- Keeps a pair of ball bearings down in its housing, at the foot of a lifting screw.
- Datum: the screw's axis, on the housing's top face, which is 64 mm square.
- The bearings' outer rings stand 0.05 to 0.15 mm proud of that face. They may be pressed on between 23.2 and 28 mm diameter.
- The inner ring, 17 mm across, and the 16 mm screw turn in the middle and must not be touched.
- Four M5 screws at ±24.75 mm both ways go down through the housing.
- When the lift runs on to its lower stop, the rings push up with 2,100 N.
- The lift's moving parts stay 55 mm above the face.
- Dry, some grease. 40 a year.

A flat plate is enough, because the bearings stand proud and the screws pull it down on them. I laser-cut it from S235 as a 64 mm square to match the housing, tumble it and zinc it.

The middle hole is 23 mm. That covers the outer ring's face and leaves 3 mm round the turning inner ring.

Thickness follows from the upward push. Each half of the plate carries 1,050 N from the ring to its screws, over a lever of 16.6 mm: 17,400 N mm. Across the hole 41 mm of width remain, so 4 mm gives 160 MPa. At 3 mm it would be 283, and S235 would bend for good. The corners are rounded to 8 mm.

The part in build123d (millimetres):

```python
"""Bearing cap."""

from math import sqrt
from build123d import *

SERVO_PCD = 70
SERVO_HOLES = [(a * SERVO_PCD / sqrt(8), b * SERVO_PCD / sqrt(8)) for a in (-1, 1) for b in (-1, 1)]
LANTERN = 64
CAP_T = 4
CAP_BORE = 23
CLEAR = {3: 3.4, 4: 4.5, 5: 5.5, 6: 6.6, 8: 9}
UP = (0, 0, 1)
ON_BASE = (Align.CENTER, Align.CENTER, Align.MIN)
CUT = Mode.SUBTRACT


def aim(point, way, x_dir=None):
    """A place whose z points along way."""
    return Location(Plane(point, x_dir or ((0, 1, 0) if abs(way[0]) > 0.9 else (1, 0, 0)), way))


def at_z(points, z):
    return [(x, y, z) for x, y in points]


def boss(points, way, d, height, mode=Mode.ADD):
    with Locations(*[aim(p, way) for p in points]):
        Cylinder(d / 2, height, align=ON_BASE, mode=mode)


def drill(points, way, d, depth):
    boss(points, way, d, depth, CUT)


def profile(points, plane=Plane.XY):
    """A closed sketch through corners (u, v) or (u, v, radius)."""
    with BuildSketch() as s:
        with BuildLine():
            Polyline(*[p[:2] for p in points], close=True)
        make_face()
        for u, v, r in (p for p in points if len(p) == 3):
            fillet(s.vertices().sort_by_distance((u, v, 0))[0], r)
    face = s.sketch.face()
    return plane * (face if face.normal_at().Z > 0 else -face)


def rounded(xs, ys, r, plane=Plane.XY):
    return profile([(xs[0], ys[0], r), (xs[1], ys[0], r), (xs[1], ys[1], r), (xs[0], ys[1], r)], plane)


with BuildPart() as p:
    extrude(rounded((-LANTERN / 2, LANTERN / 2), (-LANTERN / 2, LANTERN / 2), 8), amount=CAP_T)
    drill([(0, 0, 0)], UP, CAP_BORE, CAP_T)
    drill(at_z(SERVO_HOLES, 0), UP, CLEAR[5], CAP_T)

result = p.part
```
